The front end of a robot's elbow, where the forearm's hollow tube comes out. Origin: tube axis at the elbow housing's flat front face; x forward, y left, z up.

- Holds the tube's front ball bearing, 78 mm outside, from x 20 to 30. Radial load up to 4 kN.
- A 64 × 74 × 7 shaft seal goes in front of it.
- A drive pinion ends at y 42.7, z −50.9, in a needle bearing of 14 × 10 that starts at x 0.
- A 116 mm gear turns 2 mm behind the face. Centres must repeat after dismantling.
- A cable harness in a 16 mm grommet must get from below that gear to the front, close under the tube.
- The forearm turns ±155°, and its root starts at x 48.8. A lug in it, 10 mm wide at 54 mm radius and on top at zero, must be stopped 2° past each end.
- Keep it light. 400 a year.

Light, bored for bearings and oddly shaped round an off-centre pinion: that is a sand casting in A356, machined on both faces.

One 78 mm bore, 30 mm deep, takes the tube bearing against a shoulder. From there a 74 mm bore runs through to the front for the seal. At 4 kN the bearing presses its seat with 4,000 / (78 × 10) = 5 MPa, which aluminium bears easily. The pinion's 14 mm seat is cut from the same side, so the gear centre can come from one set-up. Two 5 mm dowels bring it back after dismantling, and six M6 screws hold the flange, 14 mm thick at their seats.

The harness gets a 16 mm hole that climbs at 26.5°. It starts 74 mm below the axis, clear of the gear, and comes out 50 mm below it. Two 6 mm holes for stop pins lie on either side of its mouth in the front face. That face is at x 48, which leaves 0.8 mm to the forearm.

CAD program (build123d, mm):

```python
"""Nose. Here the housing's front face is at x 14 and the tube's axis, axis 4, at z 110: take off 14 and 110 for the brief's x and z."""

from collections import namedtuple
from functools import cache
from math import acos, asin, atan2, cos, degrees, hypot, radians, sin, tan
from build123d import *

Gear = namedtuple("Gear", "module teeth start end backlash", defaults=[0.025])  # backlash: in modules, off each tooth
Ring = namedtuple("Ring", "bore outside width")
Turned = namedtuple("Turned", "outside inside", defaults=[()])
Cut = namedtuple("Cut", "kind name side at spots d deep frame", defaults=[Location()])


def polar(radius, angle, centre=(0, 0)):
    return centre[0] + radius * cos(radians(angle)), centre[1] + radius * sin(radians(angle))


def both(size):
    return -size, size


def apart(a, b):
    """Centre distance of two spur gears."""
    return a.module * (a.teeth + b.teeth) / 2


def faced(name, side, at, circles, band=0, high=4, frame=Location()):
    """A face milled flat over the whole of an outline; band does not change the cut."""
    return Cut("face", name, side, at, circles, band, high, frame)


def seat(name, side, floor, spots, d, high, frame=Location()):
    """A bore that fits, from its floor up."""
    return Cut("seat", name, side, floor, spots, d, high, frame)


def spotfaced(name, side, floor, spots, d, high, frame=Location()):
    return Cut("spot", name, side, floor, spots, d, high, frame)


def zero_mark(side, at, centre, radius, angle, high=0):
    """A notch across an edge; at an axis's zero it lines up with one in the next link, and so tells the motor's turns apart."""
    floor = at + MARK_DEEP * (1 if side[0] == "-" else -1)
    return faced("zero mark", side, floor, [(*polar(radius + r, angle, centre), MARK_WIDE / 2) for r in both(3)], high=MARK_DEEP + 1 + high)


def drilled(name, side, at, spots, d, deep, frame=Location()):
    return Cut("drill", name, side, at, spots, d, deep, frame)


def reamed(name, side, at, spots, d, deep, frame=Location()):
    return Cut("ream", name, side, at, spots, d, deep, frame)


DRAFT, STOCK, PRINT = 1.5, 3, 20  # degrees; machining stock; length of core prints
NEEDLE = Ring(10, 14, 10)
MARK_WIDE, MARK_DEEP, RIM_CUTTER = 4, 2, 20
OVERRUN = 2
PITCH = {3: 0.5, 4: 0.7, 5: 0.8, 6: 1, 8: 1.25, 10: 1.5, 12: 1.5, 16: 2}
CLEAR = {3: 3.4, 4: 4.5, 5: 5.5, 6: 6.6, 8: 9, 10: 11, 16: 18}
DRILL_POINT, LEAD_IN = 140, 0.5
CENTRE = [(0, 0)]
ELBOW_RISE = 110
RANGES = ((-170, 170), (-90, 150), (-100, 80), (-155, 155), (-135, 135), (-200, 200))
TRANSFER_WHEEL = Gear(1, 114, 0, 12, 0.015)
ELBOW_PINION = Gear(1, 19, -1, 13, 0.045)
TRANSFER = apart(TRANSFER_WHEEL, ELBOW_PINION)
AXIS4 = (0, ELBOW_RISE)
MOTOR4_BEARING = -50
MOTOR4_AT = polar(TRANSFER, MOTOR4_BEARING, AXIS4)
NOSE_JOINT = 14
NOSE_END = 62
BARREL = [(*AXIS4, 75), (0, 40, 22), (*MOTOR4_AT, 32), (*AXIS4, 75), (8, 154, 47)]
NOSE_SCREWS = [polar(68, a, AXIS4) for a in (10, 150, 195, 238)] + [(36, 178), (-18, 182)]
NOSE_DOWELS = [(9, 190), polar(68, 172, AXIS4)]
CABLE_PORT, PORT_D = Pos(NOSE_JOINT, 0, 36) * Rot(0, 63.5, 0), 16  # a slanted passage under the axis 4 wheel
TUBE_BEARING = Ring(60, 78, 10)
FRONT_SEAL = Ring(64, 74, 7)
TUBE_SPACER = 22
TUBE_FRONT = TRANSFER_WHEEL.end + TUBE_SPACER + TUBE_BEARING.width
STOP4_REACH, STOP4_LUG, STOP4_PIN = 54, 10, (6, 16, 9)  # a lug in the forearm's root meets a pin on each side of the cable port
STOP4_LEAD = OVERRUN + degrees(asin((STOP4_LUG + STOP4_PIN[0]) / 2 / STOP4_REACH))
STOP4_PINS = [polar(STOP4_REACH, 90 + limit + side * STOP4_LEAD, AXIS4) for side, limit in zip((-1, 1), RANGES[3])]
NOSE_CUTS = [
    faced("joint face", "-x", NOSE_JOINT, [(u, v, r + 2) for u, v, r in BARREL]),
    seat("tube bearing", "-x", TUBE_FRONT, [AXIS4], TUBE_BEARING.outside, TUBE_FRONT - NOSE_JOINT),
    seat("tube seal", "-x", NOSE_END + 1, [AXIS4], FRONT_SEAL.outside, NOSE_END + 1 - TUBE_FRONT),
    drilled("screws", "-x", NOSE_JOINT, NOSE_SCREWS, CLEAR[6], 16),
    reamed("dowels", "-x", NOSE_JOINT, NOSE_DOWELS, 5, 8),
    seat("pinion bearing", "-x", NOSE_JOINT + NEEDLE.width, [MOTOR4_AT], NEEDLE.outside, NEEDLE.width),
    spotfaced("pinion relief", "-x", NOSE_JOINT + NEEDLE.width + 1, [MOTOR4_AT], NEEDLE.bore + 1.5, 1),
    faced("front face", "+x", NOSE_END, [(*AXIS4, 78)]),
    spotfaced("screw seats", "+x", NOSE_JOINT + 14, NOSE_SCREWS, 16, 36),
    reamed("stop pins", "+x", NOSE_END, STOP4_PINS, STOP4_PIN[0], STOP4_PIN[2]),
    zero_mark("+x", NOSE_END, AXIS4, 67, 90)]
NOSE_PORT = drilled("cable port", "-z", -6, CENTRE, PORT_D, 74, CABLE_PORT)


def point(axis, u, v, h):
    """The point h along an axis; u and v are the other two coordinates in alphabetical order."""
    return Vector({"x": (h, u, v), "y": (u, h, v), "z": (u, v, h)}[axis[-1]])


def way(side):
    return point(side, 0, 0, -1 if side[0] == "-" else 1)


def place(side, h, spot=(0, 0)):
    """A place whose z looks toward that side."""
    return Plane(point(side, *spot, h), point(side, 1, 0, 0), way(side)).location


def arcs(circles, inset=0):
    """Start, middle, end and centre of each arc of a line drawn taut round circles (u, v, radius), anticlockwise."""
    normals = []
    for (u0, v0, r0), (u1, v1, r1) in zip(circles, circles[1:] + circles[:1]):
        normals.append(degrees(atan2(v1 - v0, u1 - u0) - acos((r0 - r1) / hypot(u1 - u0, v1 - v0))))
    found = []
    for k, (u, v, r) in enumerate(circles):
        start, sweep = normals[k - 1], (normals[k] - normals[k - 1]) % 360
        radius = max(r - inset, 1)
        centre = polar((r - inset - radius) / cos(radians(min(sweep, 170) / 2)), start + sweep / 2, (u, v))
        found.append([*(polar(radius, start + sweep * part, centre) for part in (0, 0.5, 1)), centre])
    return found


def outline(axis, h, circles, inset=0):
    """The sketch that such a line encloses, across an axis at h."""
    if len(circles) == 1:
        u, v, r = circles[0]
        return Face(Wire.make_circle(r - inset, Plane(place(axis[-1], h, (u, v)))))
    bows = [[point(axis, *p, h) for p in bow[:3]] for bow in arcs(circles, inset)]
    return Face(Wire([edge for bow, after in zip(bows, bows[1:] + bows[:1]) for edge in (Edge.make_three_point_arc(*bow), Edge.make_line(bow[2], after[0]))]))


def tiers(axis, circles, *rows):
    """One outline carried along an axis through rows (height, inset, edge radius)."""
    with BuildPart() as body:
        loft([outline(axis, h, circles, inset) for h, inset, _ in rows], ruled=True)
        for h, _, radius in rows:
            if radius:
                fillet([e for e in body.edges() if all(abs((e @ t).dot(way(axis)) - h) < 1e-4 for t in (0, 0.5, 1))], radius)
    return body.part


def drum(axis, circles, foot, top, edge=0, inset=0, draft=DRAFT):
    """An outline drawn from foot to top with draft, its top edge rounded."""
    return tiers(axis, circles, (foot, inset, 0), (top, inset + abs(top - foot) * tan(radians(draft)), edge))


def posts(axis, spots, d, foot, top, edge=0, draft=0):
    return [drum(axis, [(*spot, d / 2)], foot, top, edge, 0, draft) for spot in spots]


def turned(shape):
    """A body of revolution about z from its outer and inner outline."""
    inside = shape.inside or [(0, shape.outside[0][1]), (0, shape.outside[-1][1])]
    with BuildPart() as body:
        with BuildSketch(Plane.XZ):
            Polygon(*((d / 2, z) for d, z in [*shape.outside, *reversed(inside)]), align=None)
        revolve(axis=Axis.Z)
    return body.part


def tube(bore, outside, start, end):
    return turned(Turned([(outside, start), (outside, end)], [(bore, start), (bore, end)]))


def drill_size(cut):
    """Diameter and full depth of the drill that opens a hole."""
    if cut.kind == "tap":
        return round(cut.d - PITCH[cut.d], 2), cut.deep + 2.5 * PITCH[cut.d]
    if cut.kind == "ream":
        return round(cut.d - 0.2, 2), cut.deep + 1
    return CLEAR[cut.d] if cut.kind == "sink" else cut.d, cut.deep


def hollow_of(cut):
    """What one cut takes away."""
    if cut.kind == "face":
        return [cut.frame * Solid.extrude(outline(cut.side, cut.at, cut.spots), way(cut.side) * cut.deep)]
    if cut.kind == "rim":
        return [place(cut.side, cut.at, spot) * tube(cut.d, cut.d + 2 * RIM_CUTTER, 0, cut.deep) for spot in cut.spots]
    if cut.kind == "spot":
        profile = [(cut.d, 0), (cut.d, cut.deep)]
    elif cut.kind == "back":
        profile = [(cut.d, -cut.deep), (cut.d, 0)]
    elif cut.kind == "seat":
        profile = [(cut.d, 0), (cut.d, cut.deep - LEAD_IN), (cut.d + 2 * LEAD_IN, cut.deep)]
    else:
        d, deep = drill_size(cut)
        profile = [(0, -deep - d / 2 / tan(radians(DRILL_POINT / 2))), (d, -deep)]
        if cut.kind == "sink":
            head = 2.24 * cut.d
            profile += [(d, (d - head) / 2), (head, 0)]
        else:
            profile += [(d, -cut.deep), (cut.d, -cut.deep)] * (d != cut.d) + [(cut.d, 0)]
    corners = [(0, profile[0][1])] * bool(profile[0][0]) + profile + [(0, profile[-1][1])]
    hole = Solid.revolve(Face(Wire.make_polygon([(d / 2, 0, z) for d, z in corners])), 360, Axis.Z)
    return [cut.frame * place(cut.side, cut.at, spot) * hole for spot in cut.spots]


def blend(bodies, radius):
    """Adds bodies to the part being built, with a fillet where they meet it."""
    add(bodies)
    if radius:
        fillet(edges(Select.NEW), radius)


def machine(cuts):
    """Takes a table of faces, seats and holes out of the part being built."""
    for kinds in (("face", "seat", "spot"), ("rim", "back"), ("drill", "ream", "tap", "sink")):
        if hollows := [hollow for cut in cuts if cut.kind in kinds for hollow in hollow_of(cut)]:
            add(hollows, mode=Mode.SUBTRACT)


@cache
def nose_body():
    with BuildPart() as body:
        add(drum("x", BARREL, NOSE_JOINT - STOCK, NOSE_JOINT + 20, 6, draft=3))
        blend(drum("x", [(*AXIS4, 71), (0, 50, 16)], NOSE_JOINT + 10, NOSE_END + 2, 5, draft=6), 3)
    return body.part


def nose_room():
    return posts("x", [AXIS4], FRONT_SEAL.outside - STOCK, NOSE_JOINT - STOCK, NOSE_END + PRINT, 0, DRAFT)[0]


with BuildPart() as nose:
    add(nose_body())
    add(nose_room(), mode=Mode.SUBTRACT)
    machine([*NOSE_CUTS, NOSE_PORT])

result = nose.part
```
